- Function: bar in front of the wearer's shin that carries a shin pad. It comes off by hand to let the leg in, and must go back on only one way.
- Datum: an upright 6 mm detent pin in the end of a fixed arm beside the leg. Distances run forward, and inward across the shin.
- Arm: 44 mm high and 14 thick, centred on the pin; it ends 9 mm inward of it. Its slot is 20.2 mm high, open front and rear, with its floor 7 mm outward of the pin. A 2 × 2 mm rib runs along the floor's rear edge.
- Pad: bears on a face 14 mm forward of the pin. An M6 knob screw clamps it anywhere from 50 to 62 mm inward.
- Load: the knee's 107 N m, 120 mm below the knee, gives 890 N on the pad.
- The same piece serves both legs. 100 a year.

With one pin, the gate would hinge under the pad's push. So its shoulders bear on the arm's end, and pin and shoulder hold it together. At 62 mm, 890 N gives 55 N m. Over the 7 mm from pin to shoulder edge that pulls the pin with 7.9 kN, or 66 MPa on the tenon's hole.

The tenon is 20 mm high and 14 thick, with 1.5 mm lead-ins. One corner is cut by 5.5 mm to pass the slot's rib; put in the wrong way round, the tenon meets the rib and stops.

From there the bar curves forward into a plate 8 mm thick and 44 high. Just past the shoulder it is about 9 mm thick, and 890 N × 47 mm over 594 mm³ gives 70 MPa. A slot 6.5 mm wide gives the pad screw 12 mm of travel.

It is milled from three sides in 7075-T6 and anodised. It is symmetrical about mid-height, so one piece fits both legs.

The part in build123d (millimetres):

```python
"""Shin gate, as on the left leg: x runs backward, y up from mid-height, z outward. The pin stands at x = -58, z = -33."""

import math
from build123d import *

RANGE = {"hip": (-21, 108), "knee": (-2, 112), "ankle": (-25, 15), "abduction": (-0.5, 4), "swing": (0, 90),
         "width": (-15, 55), "thigh": (370, 490), "shank": (355, 525), "shin pad": (0, 12)}
HAND_LEAD_IN = 1.5
CUFF_H = 44
SHIN_PIN = (-58, -33)
SHIN_MIDDLE = -83
GATE_X = (-80, -72)
TENON_H = 20
GATE_KEY = 5.5
GATE_SLOT, GATE_SLOT_W = (SHIN_MIDDLE - RANGE["shin pad"][1] + 0.25, SHIN_MIDDLE - 0.25), 6.5
RING_PIN_D = 6
PLAN, END = Plane.XZ, Plane.YZ  # sketches in (x, z) at a height y, and in (y, z) at a place x


def outline(points):
    """A polygon; a third number rounds that corner."""
    with BuildSketch() as sketch:
        Polygon(*[p[:2] for p in points], align=None)
        for x, y, radius in [p for p in points if len(p) > 2 and p[2]]:
            fillet(sketch.vertices().sort_by_distance((x, y, 0))[0], radius)
    return sketch.sketch


def discs(d, points=((0, 0),), bore=0.0):
    with BuildSketch() as sketch:
        with Locations(*points):
            Circle(d / 2)
            if bore:
                Circle(bore / 2, mode=Mode.SUBTRACT)
    return sketch.sketch


def slots(width, *spans):
    """Round-ended slots, each from centre to centre."""
    with BuildSketch() as sketch:
        for a, b in spans:
            with Locations(((a[0] + b[0]) / 2, (a[1] + b[1]) / 2)):
                SlotCenterToCenter(math.dist(a, b), width, rotation=math.degrees(math.atan2(b[1] - a[1], b[0] - a[0])))
    return sketch.sketch


def level(plane, at):
    return plane.offset(at * sum(plane.z_dir))


def pad(sketch, start, end, plane=Plane.XY, mode=Mode.ADD):
    extrude(level(plane, min(start, end)) * sketch, abs(end - start), dir=plane.z_dir * sum(plane.z_dir), mode=mode)


def pocket(sketch, start, end, plane=Plane.XY):
    pad(sketch, start, end, plane, Mode.SUBTRACT)


def holes(d, points, start, end, plane=Plane.XY):
    pocket(discs(d, points), start, end, plane)


KNUCKLE_X, KNUCKLE_END, TENON_FLOOR = (SHIN_PIN[0] - 7, SHIN_PIN[0] + 7), SHIN_PIN[1] - 9, SHIN_PIN[1] + 7

(front, back), shoulder, tip = GATE_X, KNUCKLE_END - 0.1, TENON_FLOOR - 0.1
with BuildPart() as gate:  # its shoulders bear on the arm's end, so one pin holds it rigid
    pad(outline([(KNUCKLE_X[1], tip - GATE_KEY), (KNUCKLE_X[1] - GATE_KEY, tip), (KNUCKLE_X[0], tip), (KNUCKLE_X[0], shoulder - 3, 7.5), (front, -63, 20), (front, -107, 30),
                 (-73, -126, 2), (-65, -124, 2), (back, -107, 22), (back, -66, 12), (KNUCKLE_X[1], shoulder)]), -CUFF_H / 2, CUFF_H / 2, PLAN)
    for way in (-1, 1):
        cheek = [(TENON_H / 2, shoulder), (TENON_H / 2, tip - HAND_LEAD_IN), (TENON_H / 2 - HAND_LEAD_IN, tip), (CUFF_H, tip), (CUFF_H, shoulder)]
        pocket(outline([(way * y, z) for y, z in cheek]), -70, -40, END)
    holes(RING_PIN_D + 0.1, [SHIN_PIN], -CUFF_H, CUFF_H, PLAN)
    pocket(slots(GATE_SLOT_W, [(0, z) for z in GATE_SLOT]), front, back, END)

result = gate.part
```
